- Seals the seam between the tub and the cover of a drone's nose, which holds the flight electronics.
- Datum: drone's middle on the ground; x forward, z up.
- Seam in plan: corners at (170, ±60.5), (206, ±68), (256, ±68) and (316, ±34), with radii of 8, 120, 60 and 8 mm.
- Seam in side view: level at z = 504 back to front until x = 262, down to 484 at x = 279, then to 475 at x = 308, and almost level to the end.
- Stops round four screws at (223, ±59) and (245, ±59), 6.5 mm across, hold the faces 1 mm apart, measured upright.
- Both faces are plain plastic that flexes between screws. Away from the screws they are only the ends of walls: the tub's 2.3 to 3 mm thick, the cover's 2.5 mm. The walls are drafted, so along the level run the cover's outside lies 0.8 mm inside the outline.
- The cover comes off for service and must seal again.
- Hosing, sun, heat. 3,000 a year.

The seam steps down by 29 mm toward the front. A flat ring cut from sheet would have to stretch and buckle at the steps, so the gasket is moulded to the seam's own shape, in a shut mould with a stepped parting. It can then only lie one way.

With few screws and flexible walls the closing force must stay low. That calls for soft closed-cell silicone sponge, which also recovers after the cover has been off.

The section is 2 mm high, measured upright, in a 1 mm gap, so it is squeezed by half. On the steep step both shrink by the same ratio, and the squeeze stays the same.

That half is sure only near the screws. The front of the seam lies 71 mm beyond the last of them. Solid silicone of 30 Shore A, 1.25 mm high, would be squeezed by a fifth, which is only 0.25 mm. It presses with about 0.3 MPa, or some 130 N ahead of the screws, which by a rough sum lifts the cover's front by 0.1 mm. Two mouldings of this length can warp by more than the 0.15 mm that is left, and the front could then leak onto the flight electronics. The sponge, squeezed by half, presses with about a third of the force, and where the gap opens by 0.5 mm it is still squeezed by a quarter.

It is 4 mm wide and starts 0.3 mm inside the outline. The walls pinch only about 2 mm of that width; the rest hangs free inside. Along the level run about 0.5 mm of its outer edge shows beyond the cover. Its inner edge still clears the screw stops by more than 1 mm.

CAD program (CadQuery, mm):

```python
"""Nose gasket. Follows the stepped seam."""

import cadquery as cq

YOKE_OUT = 170
NOSE_END = 316
NOSE_PLAN = [(YOKE_OUT, 60.5, 8), (206, 68, 120), (256, 68, 60), (NOSE_END, 34, 8)]  # x, y, corner radius
NOSE_RIM = [(262, 504), (279, 484), (308, 475)]  # x and z: the seam steps down toward the front
NOSE_GASKET_T = 2  # free height of the silicone sponge, upright; the screw stops let it be squeezed by half
TOP = 540


def both_y(half):
    """An outline, or a set of places, from its +y half."""
    return [*half, *((x, -y, *rest) for x, y, *rest in reversed(half))]


SEAM = [(100, NOSE_RIM[0][1]), *NOSE_RIM, (400, NOSE_RIM[1][1])]  # x and z


def nose_plan(inset):
    """A prism on the outline of the seam, whose corners each have their own radius."""
    corners = both_y(NOSE_PLAN)
    body = (
        cq.Workplane("XY")
        .polyline([(x, y) for x, y, r in reversed(corners)])
        .close()
        .offset2D(-inset, "intersection")
        .extrude(TOP)
    )
    for x, y, r in corners:
        body = body.edges(cq.selectors.NearestToPointSelector((x, y, TOP / 2))).fillet(r - inset)
    return body


gasket = (
    cq.Workplane("XZ")
    .polyline([*SEAM, *((x, z + NOSE_GASKET_T) for x, z in SEAM[::-1])])
    .close()
    .extrude(100, both=True)
    .intersect(nose_plan(0.3))
    .cut(nose_plan(4.3))
)

result = gasket
```
